When a pool robot is lifted out, the water in its tub must run off through the floor. While the pump runs, the same openings must stay shut.

- Two drains per robot, 60,000 pieces a year.
- Datum: the centre of the drain, on the floor's underside; x across, y to the rear.
- Three windows, each 14 wide and 22 mm long, centred at x = -18, 0 and 18, y = 4.
- Three round holes of 4.1 mm at x = -22, 0 and 22, y = -16. The floor is 2.8 mm thick.
- The pool's floor is 15 mm below the datum; a filter hangs 25 mm above the datum.
- Pump suction inside the tub reaches 0.1 bar at most. Opening must need no more than the weight of the water inside.
- Chlorinated water, no tools for fitting, no metal.

Suction and water weight are the only forces available, so the valve is a soft leaf under the floor: suction pulls it up against the windows, and water pushes it down. Pressed silicone makes leaf and fixings in one piece and stays supple in chlorine.

The leaf is 62 x 42 mm and 1.5 mm thick. It overlaps the outer windows by 6 mm at the sides and at its free edge. At 0.1 bar each window loads it with 14 x 22 mm x 0.01 N/mm² = 3.1 N, across a span of only 14 mm.

Three 4 mm studs along one edge hold it, and the strip between them and the windows bends as the hinge. Each stud has a 5.2 mm barb above the 2.8 mm floor and a tapered tip that leads it into the 4.1 mm hole. The taper alone is too short to be pulled: it enters the hole by 1.6 mm before the barb jams, and so ends 1.2 mm below the floor's upper face. Each tip therefore runs on into a tail 2.4 mm thick and 12 mm long, which gives the fingers 11 mm to pull on. The tail can stay on, as it ends 7 mm below the filter. The barbs are soft enough to strip out of the mould, so it needs no slides.

The part in build123d (millimetres):

```python
"""Drain flap. z = 0 is the leaf's lower face, 1.5 mm below the datum; the studs point up."""

from build123d import *

TUB_WALL = 2.8
DRAIN_FLAP = (62, 42)
FLAP_T = 1.5
STUD_D = 4
STUD_BARB = 0.6
STUD_TAIL = 12  # beyond the tapered tip, for the fingers to pull on
DRAIN_STUDS = [(x, -16) for x in (-22, 0, 22)]


def turned(points):
    """A section of (radius, z) turned about z."""
    return Solid.revolve(Face(Wire.make_polygon([(r, 0, z) for r, z in points])), 360, Axis.Z)


size = DRAIN_FLAP
corner = 4
studs = DRAIN_STUDS
wall = TUB_WALL
way = 1

r, root = STUD_D / 2, FLAP_T * (way > 0)
stud = [(0, 0), (r, 0), (r, wall), (r + STUD_BARB, wall), (r + STUD_BARB, wall + 0.4), (r - 0.8, wall + 3), (r - 0.8, wall + 3 + STUD_TAIL), (0, wall + 3 + STUD_TAIL)]
with BuildPart() as leaf:
    with BuildSketch():
        RectangleRounded(*size, corner)
    extrude(amount=FLAP_T)
    with Locations(*studs):
        add(turned([(x, root + way * z) for x, z in stud]))

result = leaf.part
```
